**Background:** A router spindle releases its tool with two air pistons on one rod. This block houses them behind the motor, and passes water, air and wires through.

**Requirements** (from the centre of the front joint)
- Motor housing: 160 mm square, its two −y edges chamfered 11 mm, M8 holes 128 mm apart, centring ring 129.96 mm, 6 mm proud. It holds the front joint's O-rings for water and purge air.
- Pistons at rest: 100 mm at 63 to 79 mm, 85 mm at 102 to 118 mm. At 6 bar they push forward with 7.7 kN; the rear one must stop after 12 mm. Rod 21.94 mm, sealed between them.
- Rear plate: 84.94 mm spigot, 8 mm long, which the rear piston rests on. Eight M5 screws at radius 70.5 mm, at 20°, 70°, 100°, 160°, 200°, 250°, 290° and 330°.
- Straight through: wires, 11 mm, at radius 58 mm, 0° and 125°; water, 6 mm, at (±43, −63); purge air, 4 mm, at (0, −71).
- From the rear: release air at (−70, 0), return air at (0, −48.5).
- Sensors: out to radius 63.5 mm, up to 52 mm deep, set by hand from the +x side.
- IP54; 400 a year.

The block continues the housing's outline, so I saw it from a solid 6061 extrusion of that section and bore it from both ends. Its outline then needs no milling.

A 10 mm web stays between the two cylinders. It carries the rod's O-ring, and its rear face, 90 mm from the front, stops the rear piston after 12 mm. The block is 126 mm long: 118 mm to the resting piston plus the plate's 8 mm spigot.

The wire ways leave 58 − 5.5 − 50 = 2.5 mm of wall beside the 100 mm bore, so that piston can hardly grow. Both bores have 20° lead-ins for the piston seals.

In front, a 130 mm room 53 mm deep fits the centring ring and clears the sensors. A side window of 42 x 86 mm reaches them, and a breather port vents the room.

Air pressure pushes the block off the housing with 7.7 kN, or 1.9 kN for each of four M8 screws. Release air reaches both cylinders through cross holes, plugged outside.

The part in CadQuery (millimetres):

```python
"""Cylinder block."""

import cadquery as cq
from math import cos, radians, sin, tan


def polar(r, *angles):
    return [(r * cos(radians(a)), r * sin(radians(a))) for a in angles]


def corners(w, h, at=(0, 0)):
    return [(at[0] + i * w / 2, at[1] + j * h / 2) for i, j in ((1, 1), (-1, 1), (-1, -1), (1, -1))]


def shifted(places, by):
    return [(x + by[0], y + by[1]) for x, y in places]


class Thread:
    def __init__(self, d, pitch, core, depth):
        self.d, self.pitch, self.core, self.depth = d, pitch, core, depth


M4 = Thread(4, 0.7, 3.3, 10)
M5 = Thread(5, 0.8, 4.2, 10)
G18 = Thread(9.73, 0.907, 8.8, 8.5)
DRILL_POINT = 140
LEAD = 2.5
LEAD_ANGLE = 20
LEAD_TAPER = 2 * tan(radians(LEAD_ANGLE))  # of a seal's lead-in, on the diameter, ISO 3601-2
CLEAR = {3: 3.4, 4: 4.5, 5: 5.5, 6: 6.6, 8: 9}
COUNTERBORE = {3: 6, 4: 8, 5: 10, 6: 11, 8: 15}
SIDE, CORNER, TIE_SCREWS = 160, 11, corners(128, 128)
DRAW_STROKE = 8
HOUSING_Z = 96
HOUSING_LENGTH = 218
WATER, VALVE_PORT, AIR_PORTS = [(-43, -63), (43, -63)], (-70, 0), [(0, -46.5), (0, -69)]
RETURN_WAY, PURGE_WAY = shifted(AIR_PORTS, (0, -2))
WATER_D = 6
AIR_D = 4
RELEASE_D = 5
SEAL_DEPTH = 1.15
WATER_SEAT, AIR_SEAT, WIRE_D, WIRE_WAYS = 11, 8, 11, polar(58, 125, 0)
WINDOW_Z = 344
WINDOW = (42, 86, 9)
HATCH_SCREWS = corners(46, 96)
BLOCK_Z, BLOCK_LENGTH, ROOM_D, ROOM_END_Z, WEB_Z, WEB, TIE_SINK = HOUSING_Z + HOUSING_LENGTH, 126, 130, 367, 394, 10, 12
FRONT_PISTON_D = 100
PISTON_D = 85
PISTON_HUB = 16
ROD_D = 22
ROD_GAP = 4
ROD_GROOVE = 26.4
STROKE = DRAW_STROKE + ROD_GAP
PISTON_Z = (WEB_Z - 1 - PISTON_HUB, WEB_Z + WEB + STROKE)
FEED_Z = (WEB_Z - 2.5, PISTON_Z[1] + PISTON_HUB - 1.5)
PLATE_Z = BLOCK_Z + BLOCK_LENGTH
RELEASE_DEPTH, RETURN_DEPTH = PLATE_Z - FEED_Z[0] + 3, PLATE_Z - WEB_Z - WEB - 2
PLATE_SCREWS = polar(70.5, 20, 70, 100, 160, 200, 250, 290, 330)
PLUG = Thread(M5.d, M5.pitch, M5.core, 6.5)
BLOCK_CROSS_HOLES = [((-SIDE / 2, 0, z - BLOCK_Z), (1, 0, 0), PLUG.core, 40, PLUG) for z in FEED_Z]
BLOCK_CROSS_HOLES += [((-SIDE / 2, 0, WINDOW_Z - BLOCK_Z), (1, 0, 0), G18.core, 17, G18)]  # vents the motor and the front piston


def turned(*outline):
    """Revolves an outline of (diameter, z) corners."""
    return (
        cq.Workplane("XZ")
        .polyline([(d / 2, z) for d, z in outline])
        .close()
        .revolve(360, (0, 0, 0), (0, 1, 0))
    )


def drilled(mouths, way, d, depth, thread=None):
    """Holes that end in a drill's point, with a thread at the mouth if one is given."""
    mouth = [(d, thread.depth), (thread.d, thread.depth), (thread.d, 0)] if thread else [(d, 0)]
    tool = turned((0, 0), (0, depth + d / 2 / tan(radians(DRILL_POINT / 2))), (d, depth), *mouth).val()
    return cq.Workplane("XY").newObject([tool.moved(cq.Plane(origin=p, normal=way).location) for p in mouths])


def tapped(thread, mouths, way):
    return drilled(mouths, way, thread.core, thread.depth + 2 * thread.pitch, thread)


web = WEB_Z - BLOCK_Z
room_end = ROOM_END_Z - BLOCK_Z
rod_seal = web + WEB / 2

bores = turned(
    (0, 0),
    (ROOM_D, 0),
    (ROOM_D, room_end),
    (FRONT_PISTON_D + LEAD * LEAD_TAPER, room_end),
    (FRONT_PISTON_D, room_end + LEAD),
    (FRONT_PISTON_D, web),
    (ROD_D, web),
    (ROD_D, rod_seal - 3.4 / 2),
    (ROD_GROOVE, rod_seal - 3.4 / 2),
    (ROD_GROOVE, rod_seal + 3.4 / 2),
    (ROD_D, rod_seal + 3.4 / 2),
    (ROD_D, web + WEB),
    (PISTON_D, web + WEB),
    (PISTON_D, web + WEB + 1),
    (-2 * RETURN_WAY[1], web + WEB + 1),  # the return air comes in by this undercut
    (-2 * RETURN_WAY[1], web + WEB + 5),
    (PISTON_D, web + WEB + 5),
    (PISTON_D, BLOCK_LENGTH - LEAD),
    (PISTON_D + LEAD * LEAD_TAPER, BLOCK_LENGTH),
    (0, BLOCK_LENGTH),
)

# the sensors are set and changed through it
window = (
    cq.Workplane("YZ", origin=(SIDE / 2, 0, WINDOW_Z - BLOCK_Z))
    .rect(WINDOW[1], WINDOW[0])
    .extrude(-SIDE / 2)
    .edges("|X")
    .fillet(WINDOW[2])
)

air_seats = (
    cq.Workplane("XY", origin=(0, 0, BLOCK_LENGTH))
    .pushPoints([RETURN_WAY, VALVE_PORT])
    .circle(AIR_SEAT / 2)
    .extrude(-SEAL_DEPTH)
)

block = (
    cq.Workplane("XY")
    .rect(SIDE, SIDE)
    .extrude(BLOCK_LENGTH)
    .edges("|Z and <Y")
    .chamfer(CORNER)
    .faces(">Z")
    .workplane(origin=(0, 0, 0))
    .pushPoints(TIE_SCREWS)
    .cboreHole(CLEAR[8], COUNTERBORE[8], TIE_SINK)
    .pushPoints(WIRE_WAYS)
    .hole(WIRE_D)
    .pushPoints(WATER)
    .cboreHole(WATER_D, WATER_SEAT, SEAL_DEPTH)
    .pushPoints([PURGE_WAY])
    .cboreHole(AIR_D, AIR_SEAT, SEAL_DEPTH)
    .cut(bores)
    .cut(window)
    .cut(tapped(M4, [(SIDE / 2, y, WINDOW_Z - BLOCK_Z + z) for z, y in HATCH_SCREWS], (-1, 0, 0)))
    .cut(tapped(M5, [(x, y, BLOCK_LENGTH) for x, y in PLATE_SCREWS], (0, 0, -1)))
    .cut(drilled([(*RETURN_WAY, BLOCK_LENGTH)], (0, 0, -1), AIR_D, RETURN_DEPTH))
    .cut(drilled([(*VALVE_PORT, BLOCK_LENGTH)], (0, 0, -1), RELEASE_D, RELEASE_DEPTH))
)
for mouth, *sizes in BLOCK_CROSS_HOLES:
    block = block.cut(drilled([mouth], *sizes))

result = block.cut(air_seats)
```
